The fixed half of a folding drone arm. It joins the body to the hinge and carries the leads. 1,800 a year.

Sizes count from the drone's centre along the arm's axis.
- Two plates, 44 mm apart, hold it as far as 136 mm out. Four metal spacers, 8 mm in diameter, pass through it upright at 94 and 128 mm, 21 mm either side of the axis, and take the screws' clamping.
- The canopy, 142 mm out, leaves 65 mm of width.
- A power board fills the middle to 68 mm.
- The hinge's socket, 35.1 mm bore, runs from 317 to 372 mm; a level M3 bolt crosses it at 323 mm.
- Inside run two 4.5 mm leads and one of 3 mm.
- The rotor lifts 150 N, 815 mm out.
- Pesticide, damp, sun; the arm must not soften or swell.

Two very different ends, a wide box and a round spigot, have to become one hollow piece 1,800 times a year. That is a moulding. PPS with 40% glass takes up almost no water and stands up to farm chemicals.

The root is 64 × 44 mm, to fill the plates and spread the four spacers. It stays rectangular to 142 mm, past the canopy, then blends to a 35 mm round by 220 mm. That is the worst section: 150 N × 595 mm = 89 N m, with a 27.6 mm bore, gives 35 MPa, about a fifth of the material's strength.

The hollow is formed by two long cores, drawn from the two ends and meeting at 270 mm. Each tapers by 0.6 degrees a side, so the wall grows from about 2.6 mm at the root's end and 3.2 mm at the spigot's to 4.2 mm where they meet. The spacer holes are 8.1 mm and the cross bolt's 3.4 mm, drilled in a jig so that they line up with the metal pieces.

The part in CadQuery (millimetres):

```python
"""Inner arm."""

import math
import cadquery as cq

FOLD_R = 400
CLEAR = {3: 3.4, 4: 4.5, 5: 5.5}  # clearance holes
SLIP = 0.1
CORE_DRAFT = 0.6  # of the long cores in mouldings
ROOT_IN, ROOT_OUT, ROOT_W, ROOT_H, ROOT_CORNER = 80, 142, 64, 44, 5
ROOT_BOLTS = [(x, y) for x in (94, 128) for y in (-21, 21)]
ROOT_SPACER_D = 8
TUBE_D = 35
BLEND = [(142, 1), (152, 0.9), (164, 0.66), (178, 0.38), (194, 0.14), (208, 0.03), (220, 0)]  # share of the root's shape left
ARM_WALL, ROOT_WALL, CORES_MEET = 3.7, 3.2, 270  # full thrust is 35 MPa at the blend's end, a fifth of the strength
INNER_SOCKET = -83
INNER_STOP = -28
OUTER_SOCKET = 48
COLLAR_L = 12
COLLAR_X = (INNER_SOCKET + COLLAR_L / 2, OUTER_SOCKET - COLLAR_L / 2)


def widening(length, draft=CORE_DRAFT):
    """How much a core's diameter grows over a length."""
    return 2 * length * math.tan(math.radians(draft))


def oval(x, width, height, corner, side_turn, top_turn):
    """A section across the arm: four corner arcs, joined by sides that turn through twice the angles given."""
    s, t = math.radians(side_turn), math.radians(top_turn)
    a, b, i, j = width / 2 - corner, height / 2 - corner, math.tan(s / 2), math.tan(t / 2)
    p, q = (a - i * b) / (1 - i * j), (b - j * a) / (1 - i * j)
    ends = [(p + corner * math.cos(k), q + corner * math.sin(k)) for k in (s, (s + math.pi / 2 - t) / 2, math.pi / 2 - t)]
    half = [(width / 2, 0), *ends, (0, height / 2), *[(-y, z) for y, z in ends[::-1]]]
    ring = [cq.Vector(x, k * y, k * z) for k in (1, -1) for y, z in half]
    edges = [(ring[n - 1], ring[n], ring[n + 1]) for n in range(0, 16, 2)]
    return cq.Wire.assembleEdges([
        cq.Edge.makeLine(u, w) if (v - (u + w) * 0.5).Length < 1e-6 else cq.Edge.makeThreePointArc(u, v, w)
        for u, v, w in edges
    ])


def blend(x, share, wall, bore):
    """The root's rectangle, a wall inside its outside, fading into a circle."""
    mix = lambda root, tube: tube + (root - tube) * share
    return oval(x, mix(ROOT_W - 2 * wall, bore), mix(ROOT_H - 2 * wall, bore), mix(max(ROOT_CORNER - wall, 2), bore / 2), mix(4, 22.5), mix(0, 22.5))


ARM_END = FOLD_R + INNER_STOP


def inner_arm_form():
    start = BLEND[-1][0]
    root = cq.Solid.extrudeLinear(blend(ROOT_IN, 1, 0, TUBE_D), [], cq.Vector(ROOT_OUT - ROOT_IN, 0, 0))
    tube = cq.Solid.extrudeLinear(blend(start, 0, 0, TUBE_D), [], cq.Vector(ARM_END - start, 0, 0))
    middle = cq.Solid.makeLoft([blend(x, share, 0, TUBE_D) for x, share in BLEND])
    return cq.Workplane(obj=middle).union(cq.Workplane(obj=root)).union(cq.Workplane(obj=tube))


def inner_arm_cores():
    """The hollow, drawn out from the root and from the spigot."""
    bore, start = TUBE_D - 2 * ARM_WALL, BLEND[-1][0]
    throat = bore - widening(CORES_MEET - start)
    middle = cq.Solid.makeLoft([blend(x, share, ROOT_WALL, bore) for x, share in BLEND])
    root = cq.Solid.makeLoft([blend(ROOT_IN, 1, ROOT_WALL - widening(ROOT_OUT - ROOT_IN) / 2, bore), blend(ROOT_OUT, 1, ROOT_WALL, bore)])
    tube = cq.Solid.makeLoft([blend(start, 0, ROOT_WALL, bore), blend(CORES_MEET, 0, ROOT_WALL, throat)])
    length = ARM_END - CORES_MEET
    spigot = cq.Solid.makeCone(throat / 2, (throat + widening(length)) / 2, length, cq.Vector(CORES_MEET, 0, 0), cq.Vector(1, 0, 0))
    return (
        cq.Workplane(obj=middle).union(cq.Workplane(obj=root)).union(cq.Workplane(obj=tube)),
        cq.Workplane(obj=spigot),
    )


arm = inner_arm_form()
for core in inner_arm_cores():
    arm = arm.cut(core)

root_holes = cq.Workplane("XY").pushPoints(ROOT_BOLTS).circle((ROOT_SPACER_D + SLIP) / 2).extrude(ROOT_H, both=True)
collar_hole = cq.Workplane("XZ", origin=(FOLD_R + COLLAR_X[0], 0, 0)).circle(CLEAR[3] / 2).extrude(TUBE_D, both=True)

result = arm.cut(root_holes).cut(collar_hole)
```
